Each of the 15 slots in a motor's armature needs insulation between its copper wires and the steel core.

- Slot: a round bottom of 3 mm radius, centred 29 mm from the shaft's axis. The flanks open at 12° each, to 11.9 mm apart at 42.5 mm from the axis.
- From there outward, a wedge 1 mm thick closes the slot.
- The core is 50 mm long, with sharp stamped edges. A 1.5 mm insulating board of the same slot shape covers each end.
- Twenty wires of 1.8 mm are laid in by machine through the slot's mouth. Copper room is scarce: insulation may take a tenth of the slot at most.
- 24 V; winding insulated to class F, 155 °C; varnished after winding.
- 180,000 a year.

At 24 V the liner guards against scraped enamel more than against voltage, so it has to be tough and thin. Aramid paper is both, and stands 155 °C.

It is 0.25 mm thick. Round about 37 mm of slot wall that takes 9 of the slot's 137 mm², or 7 %. Paper of 0.5 mm would take some 13 %, over the limit.

The liner is die cut as a plain rectangle and folded hot over a form into a U that follows the bottom and both flanks. The open side faces the slot's mouth, where the wires come in. Its legs stop 42.5 mm from the axis, so the wedge lies across their ends and keeps the liner from creeping out.

It is 53 mm long: the core and both end boards. The wires therefore leave the slot over board and paper, and never bend across a steel edge.

CAD program (FreeCAD, mm):

```python
"""Slot liner."""

from math import cos, radians, sin

import FreeCAD as App
import Part
from FreeCAD import Vector

CORE_L = 50
SLOTS = 15
TOOTH_W = 6
SLOT_ROOT = 29
SLOT_TOP = 43.5
INSULATOR_T = 1.5
LINER_T = 0.25
WEDGE_T = 1
STACK_L = CORE_L + 2 * INSULATOR_T


def slot_section(inset, top):
    """An armature slot on the x axis, between teeth with parallel sides."""
    half = radians(180 / SLOTS)
    root = SLOT_ROOT * sin(half) - TOOTH_W / 2 - inset
    x, y, wide = SLOT_ROOT - root * sin(half), root * cos(half), (root + (top - SLOT_ROOT) * sin(half)) / cos(half)
    z = -STACK_L / 2
    sides = Part.makePolygon([Vector(x, -y, z), Vector(top, -wide, z), Vector(top, wide, z), Vector(x, y, z)])
    bottom = Part.Arc(Vector(x, y, z), Vector(SLOT_ROOT - root, 0, z), Vector(x, -y, z)).toShape()
    return Part.Face(Part.Wire(sides.Edges + [bottom]))


outer = slot_section(0, SLOT_TOP - WEDGE_T).extrude(Vector(0, 0, STACK_L))
inner = slot_section(LINER_T, SLOT_TOP).extrude(Vector(0, 0, STACK_L))
liner = outer.cut(inner)

result = liner
Part.show(result)
```
